- Holds the motor that turns a robot's forearm, and carries the pin that ends the elbow's travel.
- Datum: the elbow's centre; y forward, z along the forearm, x sideways.
- Elbow housing: front face at y 22.5; M4 threads at x ±11, z -2 and 8.
- Motor: a ø28 gearbox, 31 mm long, on a 28 mm square stepper, hanging below its mounting face, axis at y 56.5 and parallel to z; pilot ø16, four M3 on a 22 circle, shaft 20 mm long. Its place must adjust by ±0.5 mm in y to tighten the belt.
- Pinion on that shaft: z 29.8 to 48.3. The belt runs back over the housing from z 37.2 up.
- Pin: ø8 × 32, at y 30, z 27, pressed in, its free end at x -39. It meets a stop at x -37 with up to 410 N.
- Belt pull: up to 146 N.
- 200 a year, indoors.

The belt pulls the motor toward the elbow and the pin brings a sideways knock, so I want one stiff piece: a solid block with a shelf, milled from 6061-T6.

The shelf is 5 mm thick and 36 mm wide, from z 24 to 29, and ends in a round about the motor's axis. Its holes and the opening for the pilot are slots with 1 mm of travel, which gives the belt its ±0.5 mm.

The block reaches from the housing to y 41, which leaves 1.5 mm to the motor, and 1 mm when it is slid fully toward the elbow. Its four M4 screws are sunk until only 4 mm of metal lies under the heads, so short screws do. They go in before the motor, which then covers them.

The block rises to z 33, below the belt, to surround the pin. That hole is 12 mm deep and takes 11 mm of the pin.

The part in FreeCAD (millimetres):

```python
"""J4 motor mount."""

import math

import FreeCAD as App
import Part
from FreeCAD import Vector

LEFT = Vector(-1, 0, 0)
FRONT = Vector(0, 1, 0)
UP = Vector(0, 0, 1)
CLEARANCE = {2: 2.4, 2.2: 2.6, 2.5: 2.9, 2.9: 3.4, 3: 3.4, 4: 4.5, 5: 5.5, 6: 6.6}
COUNTERBORE = {2.2: 5, 2.5: 4.8, 2.9: 6.2, 3: 6.2, 4: 7.5, 6: 11}


def polar(radius, angle):
    return radius * math.cos(math.radians(angle)), radius * math.sin(math.radians(angle))


def circle_z(z, diameter, count, start=0, at=(0, 0)):
    """Points evenly spaced about an axis along z."""
    return [Vector(at[0] + x, at[1] + y, z) for x, y in (polar(diameter / 2, start + 360 * k / count) for k in range(count))]


def belt_centres(pitch, teeth, first, second):
    """The distance between the two pulleys of a toothed belt."""
    r1, r2, centres = first * pitch / (2 * math.pi), second * pitch / (2 * math.pi), pitch * teeth
    for _ in range(30):
        lean = math.asin((r1 - r2) / centres)
        centres = (pitch * teeth - r1 * (math.pi + 2 * lean) - r2 * (math.pi - 2 * lean)) / (2 * math.cos(lean))
    return centres


J4_MOTOR_PILOT, J4_MOTOR_CIRCLE, J4_MOTOR_M = 16, 22, 3
ARM_X = (-52, -40)
J4_HOUSING_W = 45
J3_CAM_AT = (30, 27)
J3_CAM_PIN = (8, 32)
J3_CAM_END = ARM_X[1] + 1
J4_MOTOR_Y = belt_centres(pitch=5.08, teeth=42, first=10, second=28)
J4_MOUNT_W, J4_SHELF_Z, J4_MOUNT_FOOT, J4_MOUNT_SLOPE, J4_MOUNT_TOE, J4_MOUNT_KNEE, J4_SLOT = 36, (24, 29), -8, 16, 31, 41, 2
J4_MOUNT_EAR = 33  # takes the J3 cam pin
J4_MOUNT_M, J4_MOUNT_SINK = 4, 14.5
J4_MOUNT_SCREWS = [Vector(x, J4_MOUNT_KNEE, z) for x in (-11, 11) for z in (-2, 8)]
J4_MOTOR_SCREWS = circle_z(J4_SHELF_Z[0], J4_MOTOR_CIRCLE, 4, 45, (0, J4_MOTOR_Y))


def hole(at, way, diameter, depth):
    """A flat-bottomed hole, down from a face that looks that way."""
    return Part.makeCylinder(diameter / 2, depth, at, -way)


def slot(at, travel, diameter, height):
    """A slotted hole along y, up from the point at its middle."""
    r, h = diameter / 2, travel / 2
    a, b = at + Vector(r, -h, 0), at + Vector(r, h, 0)
    c, d = at + Vector(-r, h, 0), at + Vector(-r, -h, 0)
    wire = Part.Wire([
        Part.LineSegment(a, b).toShape(),
        Part.Arc(b, at + Vector(0, h + r, 0), c).toShape(),
        Part.LineSegment(c, d).toShape(),
        Part.Arc(d, at + Vector(0, -h - r, 0), a).toShape(),
    ])
    return Part.Face(wire).extrude(UP * height)


half = J4_MOUNT_W / 2
back = J4_HOUSING_W / 2
shelf_t = J4_SHELF_Z[1] - J4_SHELF_Z[0]

# Shelf under the motor
p1 = Vector(-half, back, J4_SHELF_Z[0])
p2 = Vector(half, back, J4_SHELF_Z[0])
p3 = Vector(half, J4_MOTOR_Y, J4_SHELF_Z[0])
p4 = Vector(-half, J4_MOTOR_Y, J4_SHELF_Z[0])
shelf = Part.Face(Part.Wire([
    Part.LineSegment(p1, p2).toShape(),
    Part.LineSegment(p2, p3).toShape(),
    Part.Arc(p3, Vector(0, J4_MOTOR_Y + half, J4_SHELF_Z[0]), p4).toShape(),
    Part.LineSegment(p4, p1).toShape(),
])).extrude(UP * shelf_t)

# Block on the housing
points = [(back, J4_MOUNT_FOOT), (J4_MOUNT_TOE, J4_MOUNT_FOOT), (J4_MOUNT_KNEE, J4_MOUNT_SLOPE), (J4_MOUNT_KNEE, J4_MOUNT_EAR), (back, J4_MOUNT_EAR)]
profile = Part.makePolygon([Vector(-half, y, z) for y, z in points + points[:1]])
block = Part.Face(profile).extrude(Vector(J4_MOUNT_W, 0, 0))

mount = shelf.fuse(block).removeSplitter()

# Motor pilot and screws, slotted to tighten the belt
mount = mount.cut(slot(Vector(0, J4_MOTOR_Y, J4_SHELF_Z[0]), J4_SLOT / 2, J4_MOTOR_PILOT + 0.2, shelf_t))
for at in J4_MOTOR_SCREWS:
    mount = mount.cut(slot(at, J4_SLOT / 2, CLEARANCE[J4_MOTOR_M], shelf_t))

# Mount screws, with counterbores for the heads
for at in J4_MOUNT_SCREWS:
    mount = mount.cut(hole(at, FRONT, CLEARANCE[J4_MOUNT_M], J4_MOUNT_KNEE - back))
    mount = mount.cut(hole(at, FRONT, COUNTERBORE[J4_MOUNT_M], J4_MOUNT_SINK))

# Bore for the J3 cam pin, with a lead-in
lead_in = 0.3
cam = Vector(-half, *J3_CAM_AT)
mount = mount.cut(hole(cam, LEFT, J3_CAM_PIN[0], J3_CAM_END + J3_CAM_PIN[1] + half + 1))
mount = mount.cut(Part.makeCone(J3_CAM_PIN[0] / 2 + lead_in, J3_CAM_PIN[0] / 2, lead_in, cam, -LEFT))

result = mount.removeSplitter()
Part.show(result)
```
